This lid closes the battery bay of a buoy and carries its controls. It must keep out sea water at 1 m depth and lie flush with the deck.

The recess in the moulded hull is 195.6 mm across and 6 mm deep, round an opening of 150 mm. A seal and its stop sleeves take 3 mm of that depth. Eight M4 threads sit on a 178 mm circle, the first on the x axis; hull shrinkage can move each by up to 1.1 mm in or out.

Fittings, from the lid's centre (x forward, y to port):

- Battery display in the middle: body 24 x 46, face 30 x 53.
- Push button with M28 thread at (33, 43).
- Charging socket, 20 across, at (29, -43), with M3 screws from above, each on a sealing washer, on a 21 mm square.
- Vent with M12 thread at (45, -19).

400 a year, opened often, in sun and salt.

Six millimetres of recess less 3 mm of seal leaves a 3 mm plate. Aluminium 5052-H32 resists sea water. At 400 a year the outline and openings are cut by laser, with no tool to pay for.

At 1 m depth in sea water the pressure is 0.0101 MPa. The plate rests on the stop sleeves at the screws, 89 mm from the centre. Held there, a plain disc would see 1.25 x 0.0101 x (89 / 3)² = 11 MPa, so there is ample room for the cut-outs.

The plate is 193 mm across, 1.3 mm clear all round. The recess shrinks with the threads, at its radius by up to 0.4 + 0.008 x 97.8 = 1.2 mm, and the 3° lean of its wall gives back only 0.16 mm at the plate's underside. In the tightest hull that leaves 0.3 mm a side, where a plate of 194 mm would be 0.2 mm a side too large to go in. The M4 threads move in and out with the hull, so the screws sit in slots that point to the centre and let each travel 1.1 mm either way. The slots are countersunk 2.25 mm deep, so the heads lie flush.

The display, button, socket and vent openings have 0.1 to 0.25 mm of play a side. The socket's four holes are tapped M3 in the plate itself, so no nuts are needed below. They run right through, and the sealing washers under the screws' heads keep the water out.

The part in CadQuery (millimetres):

```python
"""Hatch."""

import cadquery as cq

SCATTER, SCATTER_SHARE = 0.4, 0.008  # a screw travels each way by so much, and by that share of its distance from the fixed point
SLOT_W, SLOT_HEAD = 4.5, 9  # for a countersunk M4
HATCH_D = 193  # goes into the recess of the hull that shrinks most
HATCH_T = 3
HATCH_SCREW_R = 89
HATCH_SCREWS = 8
BUTTON_AT = (33, 43)
BUTTON_THREAD = 28
DISPLAY_BODY = (24, 46)
SOCKET_AT = (29, -43)
SOCKET_PITCH = 21
SOCKET_D = 20
VENT_AT, VENT_THREAD = (45, -19), 12
SIDES = (1, -1)
SOCKET_HOLES = [(SOCKET_AT[0] + a * SOCKET_PITCH / 2, SOCKET_AT[1] + b * SOCKET_PITCH / 2) for a in SIDES for b in SIDES]


def slot_length(distance):
    """From one end's centre to the other's, for a screw at that distance from the middle of its pattern."""
    return 2 * round(SCATTER + SCATTER_SHARE * distance, 1)


def countersunk_slots(radius, count, thickness):
    """The slots for one pattern of screws, through a sheet that lies on the XY plane."""
    length = slot_length(radius)
    top = cq.Workplane("XY", origin=(0, 0, thickness)).polarArray(radius, 0, 360, count)
    heads = top.slot2D(length + SLOT_HEAD, SLOT_HEAD).extrude(-(SLOT_HEAD - SLOT_W) / 2, taper=45)
    shanks = top.slot2D(length + SLOT_W, SLOT_W).extrude(-thickness)
    return heads.union(shanks)


slots = countersunk_slots(HATCH_SCREW_R, HATCH_SCREWS, HATCH_T)
display = (
    cq.Workplane("XY")
    .box(DISPLAY_BODY[0] + 0.5, DISPLAY_BODY[1] + 0.5, 4 * HATCH_T)
    .edges("|Z")
    .fillet(1)
)
hatch = (
    cq.Workplane("XY")
    .circle(HATCH_D / 2)
    .pushPoints([BUTTON_AT])
    .circle(BUTTON_THREAD / 2 + 0.2)
    .pushPoints([SOCKET_AT])
    .circle(SOCKET_D / 2 + 0.2)
    .pushPoints([VENT_AT])
    .circle(VENT_THREAD / 2 + 0.1)
    .pushPoints(SOCKET_HOLES)
    .circle(1.5)  # M3
    .extrude(HATCH_T)
    .cut(display)
    .cut(slots)
)

result = hatch
```
